Base of a hospital delivery robot, 30 mm above mopped floors; 2,000 a year. Datum: midway between the drive wheels, x sideways, y rearward, mm.
- Four posts, M8 screws from below, at (±88, −102), (±100, 92), bring down 600 N.
- Six props, likewise, at (±76, 36), (±76, 103), (±45, −104), take it to the casters.
- Drive brackets: M6 at x ±101, y −46, −20, 30. Buffers: M4 at (±137, 0).
- Wheels 170 × 45, track 360, axle 85 high, moving 7 down and 10 up.
- Casters at (±63, ±166) sweep radius 48.5.
- Bumper guides: M6 at (0, −208), (±180, −126). The bumper's inner face (arcs of radius 330, 242 ahead and 238 aside, corners 175) must stop against this part after 6.
- Skirt brackets: M4 on radius 211, at ±64, ±116 and 180° from the front. Skirt inside: radius 228; its front half ends 62 above the floor, clear over this part.
- Corner brackets: M4 at (±125, −133), (±147, −133). Switches: M3 at (±161, −147.5), (±161, −138).

Posts, props and drive unit stand on this plate, and weight here steadies a tall robot, so I take steel, 8 mm thick. That also gives the M3 to M6 screws full threads without nuts. A front post lies 43 mm from its prop: 150 N × 43 mm would give only about 10 MPa even on a strip 60 mm wide.

It is a flat blank, laser-cut, then drilled and tapped in a jig and powder coated against mop water, with the tapped holes plugged.

The front edge repeats the bumper's inner face, set 6 mm back, so the bumper lands on it along the front and round the corners. Behind, the edge is a 226 mm radius, 2 mm inside the skirt.

The wheel openings start 4.5 mm from the tyres and are 164 mm long. The caster holes are 103 mm across, 3 mm clear of the sweep. The rear ones reach past the plate's edge, so I open them wide there rather than leave sharp horns. The front ones keep an 11 mm bridge.

The model, in build123d:

```python
"""Bottom plate."""

import math
from build123d import *

SIDES = (-1, 1)
CLEAR = {3: 3.4, 4: 4.5, 5: 5.5, 6: 6.6, 8: 9}  # ISO 273 medium
FOOT_BEARINGS = (-116, -64, 64, 116, 180)
BUMPER_SIDE, BUMPER_FRONT, BUMPER_ARC, BUMPER_CORNER, BUMPER_END = 238, 242, 330, 175, 6
BUMPER_TRAVEL = 6  # then the bumper's inner face lies against this plate's edge
LUG_Y = -167
GUIDES = [(-180, -126), (0, -208), (180, -126)]
RETURN_X = 136
RETURN_FITTED = 22
SWITCH_X, SWITCH_Y, SWITCH_HOLES = 161, LUG_Y + 28, (-8.5, 1)  # at the corners, so that a push on a flank trips them too
PLATE_R = 226
PLATE_T = 8
REAR_PROPS, FRONT_PROPS = [(s * 76, y) for s in SIDES for y in (36, 103)], [(s * 45, -104) for s in SIDES]
PROPS = REAR_PROPS + FRONT_PROPS
POSTS = [(s * x, y) for s in SIDES for x, y in ((88, -102), (100, 92))]
BRACKET_R = 211
WHEEL_R = 85
TRACK = 360
ARM_X = 136
CHEEK_FEET = [(101, y) for y in (-46, -20, 30)]
BUFFER_X = ARM_X + 1
CASTER_X = 63
CASTER_Y = 166
CASTER_R = 32.5
CASTER_TRAIL = 16
CASTERS = [(sx * CASTER_X, sy * CASTER_Y) for sy in SIDES for sx in SIDES]


def pierced(face, *holes):
    """A flat sketch less round holes, given as (spots, diameter)."""
    with BuildSketch() as sketch:
        add(face)
        for spots, d in holes:
            with Locations(*spots):
                Circle(d / 2, mode=Mode.SUBTRACT)
    return sketch.sketch


def polar(r, bearing):
    return r * math.sin(math.radians(bearing)), -r * math.cos(math.radians(bearing))


def bumper_plan(grow=0):
    """The plan of the bumper's inner face: arcs ahead and at the sides, blended at the corners."""
    with BuildSketch() as plan:
        with Locations((0, BUMPER_ARC - BUMPER_FRONT)):
            Circle(BUMPER_ARC + grow)
        for s in SIDES:
            with Locations(Location((s * (BUMPER_ARC - BUMPER_SIDE), 0), 90)):
                Circle(BUMPER_ARC + grow, mode=Mode.INTERSECT)
        with Locations((0, BUMPER_END)):
            Rectangle(600, 300, align=(Align.CENTER, Align.MAX), mode=Mode.INTERSECT)
        fillet(plan.vertices().sort_by(Axis.Y)[:2], BUMPER_CORNER + grow)
    return plan.sketch


def about(centre, spots):
    return [(centre[0] + x, centre[1] + y) for x, y in spots]


CHEEK_SCREWS = [(s * x, y) for s in SIDES for x, y in CHEEK_FEET]
SWITCH_SCREWS = [(s * SWITCH_X, SWITCH_Y + y) for s in SIDES for y in SWITCH_HOLES]
RETURN_Y, CORNER_FEET = LUG_Y + RETURN_FITTED, [(s * 11, 12) for s in SIDES]
CORNER_SCREWS = [spot for s in SIDES for spot in about((s * RETURN_X, RETURN_Y), CORNER_FEET)]

sweep_d = 2 * (CASTER_R + CASTER_TRAIL + 3)
with BuildPart() as p:
    with BuildSketch(mode=Mode.PRIVATE) as blank:
        add(Pos(0, BUMPER_TRAVEL) * bumper_plan())  # the bumper's end stop
        split(bisect_by=Plane.XZ.offset(WHEEL_R / 2))
        Circle(PLATE_R)
        with Locations(*CASTERS):
            Circle(sweep_d / 2, mode=Mode.SUBTRACT)
        with Locations(*[(x * 1.3, y * 1.3) for x, y in CASTERS[2:]]):
            Circle(38, mode=Mode.SUBTRACT)
        with Locations(*[(s * (TRACK / 2 + 24), 0) for s in SIDES]):
            RectangleRounded(102, 164, 8, mode=Mode.SUBTRACT)
    extrude(pierced(blank.sketch, (CHEEK_SCREWS + GUIDES, 6), (SWITCH_SCREWS, 3), (PROPS + POSTS, CLEAR[8]),
                    (CORNER_SCREWS + [(s * BUFFER_X, 0) for s in SIDES] + [polar(BRACKET_R, b) for b in FOOT_BEARINGS], 4)), amount=PLATE_T)

result = p.part
```
